This housing closes one end of a linear module's beam and carries the shaft that drives its belt. From the shaft's axis and the beam's middle plane:
the beam's end face is 27.5 mm away, with M4 threads at ±14 mm, 22 below, and ±5 mm, 3 above, and 4 mm dowel holes at ±12.5 mm, 27.5 below. Two 6001 bearings (28 by 8 mm) are centred at ±14.5 mm; a 14 mm shaft head ends at -20.5 mm. Between them a 16 mm belt turns, its back at 13.6 mm radius, and leaves toward the beam above and below. A motor plate bolts on at +21 mm: four M3 on a 40 mm circle, 30° from level, and two 4 mm dowels on it, level. Two M2.5 stop bolts face the beam at ±17.5 mm, 20 above. The mounting surface is 32 below. The belt pulls 810 N toward the beam. 1,000 a year.

The pull presses the block against the beam, so its screws carry none of it. What matters is that both bearings line up. I cut both seats as one 28.01 mm bore from the plate's side, ending at a shoulder, and leave a 14.5 mm hole for the shaft's head. Between the seats the bore widens to 30 mm, which clears the belt's back by 1.4 mm.

The block is milled from 6061-T6, 55 by 42 by 54 mm; a casting would need the same bores and a tool besides. It stands 0.5 mm off the mounting surface, so only the beam seats there. Two mouths 19 mm wide let the belt out. The far face gets the motor plate's six holes too, though this module bolts nothing there; they can be left out.

The M4 heads sit in 7.8 mm holes sunk from the outer end, leaving 8 mm of wall under them. The upper two cross the belt's room but miss the bearing seats. They must be tightened before the shaft goes in.

The model, in CadQuery:

```python
"""Drive block.

The origin is on the beam's end face, in the beam's middle plane, at the height of the mounting surface. x points away from
the beam, y toward the motor plate and z up, so the shaft's axis is at x = 27.5, z = 32.
"""

import math
import cadquery as cq

SIDES = (-1, 1)
PITCH = {2.5: 0.45, 3: 0.5, 4: 0.7, 5: 0.8}
TAP_DRILL = {2.5: 2.05, 3: 2.5, 4: 3.3, 5: 4.2}
CLEAR = {2.5: 2.9, 3: 3.4, 4: 4.5, 5: 5.5}
RUN_OUT = 2.5  # pitches of drilled hole under a blind thread
EDGE = 0.5  # chamfer on outer edges and lead-ins
SEAT_PLAY = 0.01  # the bearings' outer rings slide into their seats (H7), so that no fitting force passes the balls
DOWEL_FIT = 0.02  # tight in this block, free in the beam and the motor plate
PORT_Y = 14
PORT_LOW = 10
CORE_Y, CORE_Z = 5, 35  # the upper two M4 threads in the beam's end
LOW_PORTS = [(s * PORT_Y, PORT_LOW) for s in SIDES]
CORE_PORTS = [(s * CORE_Y, CORE_Z) for s in SIDES]
DRIVE_PORTS = LOW_PORTS + CORE_PORTS
END_DOWELS = [(s * 12.5, 4.5) for s in SIDES]  # locate the block on the beam
BLOCK_W, BLOCK_H, AXIS_Z = 42, 54.5, 32
BLOCK_Z0 = 0.5  # the block stands clear of the mounting surface
HEAD_BORE = 7.8
BUMPER_Y = 17.5
BUMPER_Z = 52
BUMPER_THREAD = 5
DRIVE_L, DRIVE_R = 55, 1
BIG_BEARING = (12, 28, 8)  # 6001-2RS
SHAFT_HOLE = 14.5
SEAT_Y, RELIEF_D, RELIEF = 18.5, 24.5, 0.5
BELT_ROOM_D, BELT_ROOM_W = 30, 20  # the bore is widened round the belt, between the bearing seats
MOUTH_W, MOUTH_R, MOUTHS = 19, 3.4, [(15.5, 23), (41.5, 51)]
DRIVE_SEAT = 8  # wall under the heads of the block's screws
FACE_PCD, FACE_THREAD, DOWEL_D, DOWEL_DRILL, DOWEL_DEPTH = 40, 7, 4, 3.8, 6
FACE_SCREWS = [(FACE_PCD / 2 * math.cos(math.radians(a)), FACE_PCD / 2 * math.sin(math.radians(a))) for a in (30, 150, 210, 330)]
FACE_DOWELS = [(s * FACE_PCD / 2, 0) for s in SIDES]
CENTRE = [(0, 0)]


def places(body, plane, points):
    """Points on a plane, ready for holes in the body."""
    return body.copyWorkplane(cq.Workplane(plane)).pushPoints(points)


def drilled_depth(size, depth):
    return depth + RUN_OUT * PITCH[size]


def blind(body, plane, points, d, depth):
    return places(body, plane, points).hole(d, depth)


def tapped(body, plane, points, size, depth):
    body = blind(body, plane, points, size, depth)
    return blind(body, plane, points, TAP_DRILL[size], drilled_depth(size, depth))


def with_lead_in(body, plane, points, d, depth, size=EDGE):
    return places(body, plane, points).cskHole(d, d + 2 * size, 90, depth)


def dowel_holes(body, plane, points):
    body = with_lead_in(body, plane, points, DOWEL_D - DOWEL_FIT, DOWEL_DEPTH, 0.3)
    return blind(body, plane, points, DOWEL_DRILL, DOWEL_DEPTH + 1)


middle = DRIVE_L / 2
near_side, motor_side = [
    cq.Plane(origin=(middle, s * BLOCK_W / 2, AXIS_Z), xDir=(1, 0, 0), normal=(0, s, 0)) for s in SIDES
]
belt_side = cq.Plane(origin=(middle, BELT_ROOM_W / 2, AXIS_Z), xDir=(1, 0, 0), normal=(0, 1, 0))
beam_end = cq.Plane(origin=(0, 0, 0), xDir=(0, -1, 0), normal=(-1, 0, 0))
outer_end = cq.Plane(origin=(DRIVE_L, 0, 0), xDir=(0, 1, 0), normal=(1, 0, 0))

block = (
    cq.Workplane("XY", origin=(0, 0, BLOCK_Z0))
    .box(DRIVE_L, BLOCK_W, BLOCK_H - BLOCK_Z0, centered=(False, True, False))
    .edges("|Y and >X")
    .fillet(DRIVE_R)
    .faces("|Y")
    .edges()
    .chamfer(EDGE)
)

block = with_lead_in(block, motor_side, CENTRE, BIG_BEARING[1] + SEAT_PLAY, BLOCK_W / 2 + SEAT_Y)
block = blind(block, motor_side, CENTRE, RELIEF_D, BLOCK_W / 2 + SEAT_Y + RELIEF)
block = with_lead_in(block, near_side, CENTRE, SHAFT_HOLE, BLOCK_W)
block = blind(block, belt_side, CENTRE, BELT_ROOM_D, BELT_ROOM_W)

for z0, z1 in MOUTHS:
    mouth = (
        cq.Workplane("YZ")
        .center(0, (z0 + z1) / 2)
        .rect(MOUTH_W, z1 - z0)
        .extrude(middle)
        .edges("|X")
        .fillet(MOUTH_R)
    )
    block = block.cut(mouth)

block = places(block, outer_end, DRIVE_PORTS).cboreHole(CLEAR[4], HEAD_BORE, DRIVE_L - DRIVE_SEAT, DRIVE_L)

for side in (near_side, motor_side):
    block = tapped(block, side, FACE_SCREWS, 3, FACE_THREAD)
    block = dowel_holes(block, side, FACE_DOWELS)

block = dowel_holes(block, beam_end, END_DOWELS)
block = tapped(block, beam_end, [(s * BUMPER_Y, BUMPER_Z) for s in SIDES], 2.5, BUMPER_THREAD)

result = block
```
